A swinging flap must hold a tool box lid down over a staple, so that a padlock with a 10 mm shackle secures it. From the axis of its 5 mm hinge pin, whose middle 23 mm belong to a knuckle on the lid, the lid's front face is 5 mm behind, and rivet heads on the body come to 5.3 mm behind; the staple, a loop of 7.9 x 3 mm bar with rounded edges, is centred 44 mm below, is 28 mm high and reaches 15.3 mm ahead. The locked lid may lift 1 to 2 mm and must withstand a pull of 400 N; the flap is used with gloves in all weather, 1,500 a year.

The flap works in tension between pin and staple, so plain sheet with curled knuckles is enough: 2.28 mm DC01, laser cut, tip bent, knuckles curled, tumbled and powder coated.

It is 48 mm wide. The curls have a 5.4 mm bore, so the coated flap still swings on the pin, and leave 23.8 mm for the lid's knuckle. The slot is 13 x 38 mm, with its lower end 60 mm below the axis. There the lid can rise 1.2 mm before the slot catches the staple.

Under 400 N the curls, 24 mm wide in all, bend at about 400 x 3.84 / 21 = 73 MPa. The 9 mm bridge below the slot sees about 42 MPa.

The last 16 mm is turned out by 70 degrees as a hold for a gloved finger, and its end is 4 mm narrower each side.

CAD program (OpenSCAD, mm):

```openscad
// Hasp.

$fn = 96;
eps = 0.01;

HASP_T = 2.28;
HASP_W = 48;
HASP_L = 69;
HASP_TIP = 16;
HASP_TIP_ANGLE = 70;
HASP_STEP = 4;
HASP_BORE = 5.4;
HASP_CURL = 290;
HASP_MIDDLE = 23;
HASP_R = HASP_BORE / 2 + HASP_T;
SLOT_W = 13;
SLOT_L = 38;
SLOT_Z = -41; // its lower end passes 1.2 under the staple, and then holds the lid down

y = HASP_R - HASP_T;
s = sin(HASP_TIP_ANGLE);
c = cos(HASP_TIP_ANGLE);
tip = [y - HASP_TIP * s, -HASP_L - HASP_TIP * c];
bend = [y - HASP_T, -HASP_L + HASP_T * tan(HASP_TIP_ANGLE / 2)]; // centre of both bend radii

function arc(centre, r, from, to) =
    let (n = ceil($fn * abs(to - from) / 360))
    [for (i = [0:n]) let (a = from + (to - from) * i / n) centre + r * [cos(a), sin(a)]];

// The curl round the hasp's pin, for a flap that hangs on its +y side.
module knuckle() {
    polygon(concat(
        arc([0, 0], HASP_R, 0, HASP_CURL),
        arc([0, 0], y, HASP_CURL, 0)
    ));
}

// the flap, a bent strip
module flap() {
    polygon(concat(
        [[y, 0]],
        arc(bend, HASP_T, 0, -HASP_TIP_ANGLE),
        [tip, tip + HASP_T * [c, -s]],
        arc(bend, 2 * HASP_T, -HASP_TIP_ANGLE, 0),
        [[HASP_R, 0]]
    ));
}

// the tip's end is narrower than the flap
module steps() {
    for (x = [-HASP_W / 2, HASP_W / 2])
        translate([x, tip[0], tip[1]])
            rotate([-HASP_TIP_ANGLE, 0, 0])
                cube([2 * HASP_STEP, HASP_TIP, HASP_TIP], center = true);
}

module middle() {
    cube([HASP_MIDDLE + 0.8, 2 * HASP_R + 3, 2 * HASP_R + 3], center = true);
}

module slot() {
    hull()
        for (side = [-1, 1])
            translate([0, 0, SLOT_Z + side * (SLOT_L - SLOT_W) / 2])
                rotate([-90, 0, 0])
                    cylinder(h = HASP_R + eps, d = SLOT_W);
}

difference() {
    // the profile is drawn in y and z, and runs along x
    rotate([90, 0, 90])
        linear_extrude(height = HASP_W, center = true)
            union() {
                flap();
                knuckle();
            }
    steps();
    middle();
    slot();
}
```
